- Carries braking torque from a friction disc to the motor's shaft: 11 N m, held at standstill and in emergency stops.
- Shaft: 10.98 mm across, with a parallel key 4 × 4 × 14 whose top is 7 mm from the axis. A retaining ring in the shaft stands at each end of the hub.
- Friction disc: bought, aluminium, with an internal spline of 22 teeth, module 1, 20° flanks, 21 mm inside and 9.5 mm long. It must slide freely by 0.2 mm, and further as the linings wear.
- The hub's rear end turns inside a bore of 26 mm.
- Dry, with some lining dust.
- 2,000 a year.

The bought disc sets the teeth: 22 of module 1, so 24 mm over the tips, which leaves 1 mm a side in the 26 mm bore. I thin them by 0.1 mm so that the disc slides.

The key sets the length. 11 N m at the shaft's surface, radius 5.5 mm, is 2,000 N. The key stands 1.5 mm into the hub over 10 mm of straight side, which makes 133 MPa. That is acceptable in C45, and a 16 mm hub covers the whole 14 mm key. The spline has an easier time: 1,000 N over 22 flanks, 1.5 × 9.5 mm each, is about 3 MPa on the aluminium.

Over the keyway's corners 2.2 mm of steel is left below the tooth roots. The blank is turned from bar with 0.5 mm chamfers. With no flange at either end the hob runs straight through, and the keyway is broached. A black finish follows.

The part in CadQuery (millimetres):

```python
"""Brake hub."""

from math import acos, cos, degrees, pi, radians, sin, tan
import cadquery as cq

LEAD_IN, EDGE = 0.5, 0.3
TAIL_D = 11
BRAKE_KEY = dict(wide=4, long=14, floor=3, top=7.3)
SPLINE_TEETH, SPLINE_MODULE, SPLINE_FLANK, SPLINE_PLAY, HUB_LENGTH = 22, 1, 20, 0.1, 16


def polar(r, angle):
    return r * cos(radians(angle)), r * sin(radians(angle))


def sleeve(bore, outside, low, high, edge=EDGE):
    """A plain sleeve with its four edges broken."""
    return (
        cq.Workplane("XY", origin=(0, 0, low))
        .circle(outside / 2)
        .circle(bore / 2)
        .extrude(high - low)
        .edges("%CIRCLE")
        .chamfer(edge)
    )


def flank_points(module, teeth, flank, thinning, root, tip):
    """Root, middle and tip of one involute flank, as (radius, degrees from the tooth's middle)."""
    base = module * teeth / 2 * cos(radians(flank))
    involute = lambda a: tan(a) - a
    half = (pi * module / 2 - thinning) / (module * teeth) + involute(radians(flank))
    return [(r, degrees(half - involute(acos(min(base / r, 1))))) for r in (root, (root + tip) / 2, tip)]


def toothed(teeth, flank):
    """A wheel's outline with a tooth on +x."""
    root, middle, tip = flank
    pitch = 360 / teeth
    wheel = cq.Workplane("XY").moveTo(*polar(root[0], -root[1]))
    for k in range(teeth):
        a = 360 * k / teeth
        wheel = (
            wheel.threePointArc(polar(middle[0], a - middle[1]), polar(tip[0], a - tip[1]))
            .threePointArc(polar(tip[0], a), polar(tip[0], a + tip[1]))
            .threePointArc(polar(middle[0], a + middle[1]), polar(root[0], a + root[1]))
            .threePointArc(polar(root[0], a + pitch / 2), polar(root[0], a + pitch - root[1]))
        )
    return wheel.close()


def keyway(key):
    """DIN 6885 keyway of a hub, on +x."""
    return cq.Workplane("XY").center(key["top"] / 2, 0).rect(key["top"], key["wide"])


SPLINE_TIP = SPLINE_MODULE * (SPLINE_TEETH / 2 + 1)
SPLINE_ROOT = SPLINE_MODULE * (SPLINE_TEETH / 2 - 1.25)

flank = flank_points(SPLINE_MODULE, SPLINE_TEETH, SPLINE_FLANK, SPLINE_PLAY, SPLINE_ROOT, SPLINE_TIP + 0.05)
result = (
    sleeve(TAIL_D, 2 * SPLINE_TIP, 0, HUB_LENGTH, LEAD_IN)
    .intersect(toothed(SPLINE_TEETH, flank).extrude(HUB_LENGTH))
    .cut(keyway(BRAKE_KEY).extrude(HUB_LENGTH))
)
```
